Two of these plates, 11 mm apart, form a crank that a spring throws over dead centre in a power switch. The datum is the crank's pivot, with the arm along +y in mid-swing. Sizes are in mm.

1. It presses onto a 12 axle seat at (0, 0) and swings 26° each way.
2. It holds an 8 hardened pin at (0, 56) and a 6 interlock pin at (-9.3, 28.5).
3. A flat spring seat bears on the pair from beyond the pin with up to 1500 N. It must stay 7.5 from the pin's centre at every angle.
4. An 8 drive pin circles a 16 shaft at (-35, 29) on a radius of 21.8, 45° to each side of the line to the pivot. It takes the crank over centre, lets it fly ahead, and brings it to within 1° of its end if it sticks. Beyond 45° it leaves the crank.
5. In a jam the drive pin pushes the pair with 4.1 kN.
6. It runs greased, indoors. 6,000 are needed a year.

The drive pin and the spring seat both rub on its edges, so the cheek is C45 plate, 4.76 mm thick, milled to shape and hardened. Inside corners have a 2.5 mm radius for a small cutter.

The tip is an arc of 7.5 mm radius about the crank pin, which keeps the spring seat at one distance as the crank swings.

A fork faces the shaft. Its root lies 18 mm from the pivot. The drive pin's edge comes as near as 45.5 - 21.8 - 4 = 19.7 mm, so it clears. The throat lets the crank stand 13.5° behind the pin or 13.5° ahead, 27° in all, which covers the 26° flight from dead centre to the end.

Rounded lips then narrow the mouth to 10 mm. At the end of its push the 8 mm pin stands in that mouth, 34 mm from the pivot, with 1 mm to each side. A stuck crank is therefore carried almost to its end. The fork can't be longer: its outer corner, 36.9 mm from the pivot, passes the shaft with 45.5 - 36.9 - 8 = 0.6 mm to spare. The free prong is about 8 mm thick at its knee, against the jam load.

The part in CadQuery (millimetres):

```python
"""Crank cheek. The arm points along y. Inside, the fork is wide enough for the whole throw; its narrow mouth forces a crank that sticks almost to its stop."""

import cadquery as cq
from math import asin, atan2, cos, degrees, radians, sin


def polar(r, angle, about=(0, 0), aside=0):
    a = radians(angle)
    return about[0] + r * cos(a) - aside * sin(a), about[1] + r * sin(a) + aside * cos(a)


LINK_PLATE = 4.76
SMALL_ROOT = 2.5
PIN_SEAT = 0.01
HUB_R = 12
CRANK_U, CRANK_V = 35, -29
CRANK_ARM = 56
CRANK_SEAT = 12
CRANK_TIP = 7.5
CRANK_NECK = 37
PIN = 8
BAR_PIN = 6
BAR_PIN_AT = polar(30, 108)
FORK_HALF, FORK_ROOT, FORK_KNEE, FORK_TIP, FORK_MOUTH = 13.5, 19.5, 27, 35.5, 3.2
PRONG_TIP, PRONG_ROOT, PRONG_CORNER, PRONG_HEEL = 7, 8, 2, 85
CENTRE_LINE = degrees(atan2(CRANK_V, CRANK_U))


def pierce(body, d, *places):
    return body.pushPoints(places).circle(d / 2).cutThruAll()


def round_corners(body, r, *places):
    uprights = body.edges("|Z")
    corners = [
        uprights.edges(cq.selectors.NearestToPointSelector((*place, LINK_PLATE / 2))).val()
        for place in places
    ]
    return body.newObject(corners).fillet(r)


way = CENTRE_LINE + 180
flank = lambda s, r, wall=0: polar(r, way + s * FORK_HALF, aside=s * (PIN / 2 + wall))
lip = lambda s, wall=0: polar(FORK_TIP, way, aside=s * (FORK_MOUTH + wall))
back, neck = polar(HUB_R, round(degrees(asin((HUB_R - CRANK_TIP) / CRANK_ARM)))), (-CRANK_TIP, CRANK_NECK)
throat = [flank(-1, FORK_KNEE), flank(-1, FORK_ROOT), flank(1, FORK_ROOT), flank(1, FORK_KNEE)]
horn, prong = [lip(-1, PRONG_TIP), lip(-1)], [lip(1), lip(1, PRONG_TIP), flank(1, FORK_KNEE, PRONG_ROOT)]

part = (
    cq.Workplane("XY")
    .polyline([back, (CRANK_TIP, CRANK_ARM), (-CRANK_TIP, CRANK_ARM), neck, *horn, *throat, *prong, polar(HUB_R, way + PRONG_HEEL)])
    .close()
    .extrude(LINK_PLATE)
)
part = round_corners(part, PRONG_CORNER, *horn, *prong)
part = round_corners(part, SMALL_ROOT, neck, *throat)
part = part.union(cq.Workplane("XY").circle(HUB_R).extrude(LINK_PLATE))
part = part.union(cq.Workplane("XY").center(0, CRANK_ARM).circle(CRANK_TIP).extrude(LINK_PLATE))
part = pierce(part, CRANK_SEAT, (0, 0))
part = pierce(part, PIN - PIN_SEAT, (0, CRANK_ARM))
part = pierce(part, BAR_PIN, BAR_PIN_AT)

result = part
```
